In a bench sealer for microplates, a deck rises inside a track. This part joins the deck to the front ends of its two lifting pins. x runs from the track's middle towards the belt motor's end; depth runs down from the deck's underside.

- Two blocks under the deck offer front faces 14 mm wide and 22 mm deep at x = ±223.
- The 8 mm pins lie at x = ±90, depth 71, and go in from the front. Either may push up with 48 N and along the track with 28 N.
- The motor's four M3 screws, 81 mm behind those faces at x = 179.5 and 210.5, depths 15.5 and 46.5, are turned from the front. Two 10 mm rods cross between, their axes 29 and 55 mm behind the faces, undersides at depth 17.

The track's wall is 5 mm in front of the faces, its end blocks are at x = ±233 and its floor at depth 83. Ethanol may run in. We build 80 a year.

The link has to fit a 5 mm gap and still let a key reach the motor. I laser-cut it from 4 mm 6061 aluminium and anodise it, which leaves 1 mm to the wall. Two countersunk M4 screws at each end keep their heads out of that gap.

The upper part is a beam 460 mm long and 43 mm deep, up against the deck. Only two legs, 24 mm wide, go down to the pins, so a key reaches the motor's lower screws under the beam. The upper screws are hidden by the rods. Two 12 mm holes at depth 27 let a ball-end key in at about 8 degrees, below the rods.

The pin holes are reamed to 8 mm, so the pins pass through from the front. The legs stop 3 mm above the floor. Where a leg meets the beam, 28 N x 28 mm on 4 x 24²/6 = 384 mm³ gives 2 MPa, so the gap sets the thickness, not strength.

CAD program (build123d, mm):

```python
"""Front cheek, drawn turned half round: x runs away from the motor's end, and the face at y = 0, which looks REAR here, is the front one.
z runs up from the track's underside; the deck's underside is at z = 95."""

from build123d import *

UP = (0, 0, 1)
FRONT = (0, 1, 0)
REAR = (0, -1, 0)
RIGHT = (1, 0, 0)
LEFT = (-1, 0, 0)
BELOW = (Align.CENTER, Align.CENTER, Align.MAX)
CUT = Mode.SUBTRACT


def grid(us, vs):
    return [(u, v) for u in us for v in vs]


def pair(half, middle=0):
    return middle - half, middle + half


CLEAR = {2.5: 2.9, 3: 3.4, 3.5: 3.9, 4: 4.5, 5: 5.5, 6: 6.6}
SINK = {3: 6.3, 3.5: 8.2, 4: 9.4, 5: 10.4, 6: 12.6}  # ISO 15065
DECK_Z = 95
FOLLOWERS = pair(90)
FOLLOWER_Z = 24
FOLLOWER_D = 8
BLOCK_X = 223
BLOCK = (14, 84, 22)
CHEEK_HOLES = (79, 89)
CHEEK_T = 4
PULLEY_X = 195
PULLEY_Z = 64
STEPPER_HOLES = grid(pair(15.5), pair(15.5))


def at(point, way=UP, x=None):
    """A place whose z points along way."""
    return Plane(point, x_dir=x or (FRONT if way in (LEFT, RIGHT) else RIGHT), z_dir=way).location


def on_y(y, points, about=(0, 0)):
    return [(x + about[0], y, z + about[1]) for x, z in points]


def block(xs, ys, zs, mode=Mode.ADD):
    with Locations((min(xs), min(ys), min(zs))):
        Box(abs(xs[1] - xs[0]), abs(ys[1] - ys[0]), abs(zs[1] - zs[0]), align=Align.MIN, mode=mode)


def drill(points, way, d, depth, sink=0):
    """Holes into a face that looks along way."""
    with Locations(*[at(p, way) for p in points]):
        Cylinder(d / 2, depth, align=BELOW, mode=CUT)
        if sink:
            Cone(d / 2, sink / 2, (sink - d) / 2, align=BELOW, mode=CUT)


def countersink(points, way, m, depth):
    """In thin sheet the hole is wider, so that a land is left."""
    drill(points, way, max(CLEAR[m], round(SINK[m] - 1.4 * depth, 1)), depth, SINK[m])


def deck_cheek(pin):
    with BuildPart() as cheek:
        block(pair(BLOCK_X + BLOCK[0] / 2), (0, CHEEK_T), (52, DECK_Z))
        for x in FOLLOWERS:
            block(pair(12, x), (0, CHEEK_T), (FOLLOWER_Z - 9, 52))
        drill(on_y(0, grid(FOLLOWERS, [FOLLOWER_Z])), REAR, pin, CHEEK_T)
        countersink(on_y(0, grid(pair(BLOCK_X), CHEEK_HOLES)), REAR, 4, CHEEK_T)
    return cheek.part


with BuildPart() as cheek:
    add(deck_cheek(FOLLOWER_D))
    drill([(x - PULLEY_X, 0, PULLEY_Z + 4) for x, _ in STEPPER_HOLES[::2]], REAR, 12, CHEEK_T)  # a ball-end key passes under the rods to the stepper's upper screws

result = cheek.part
```
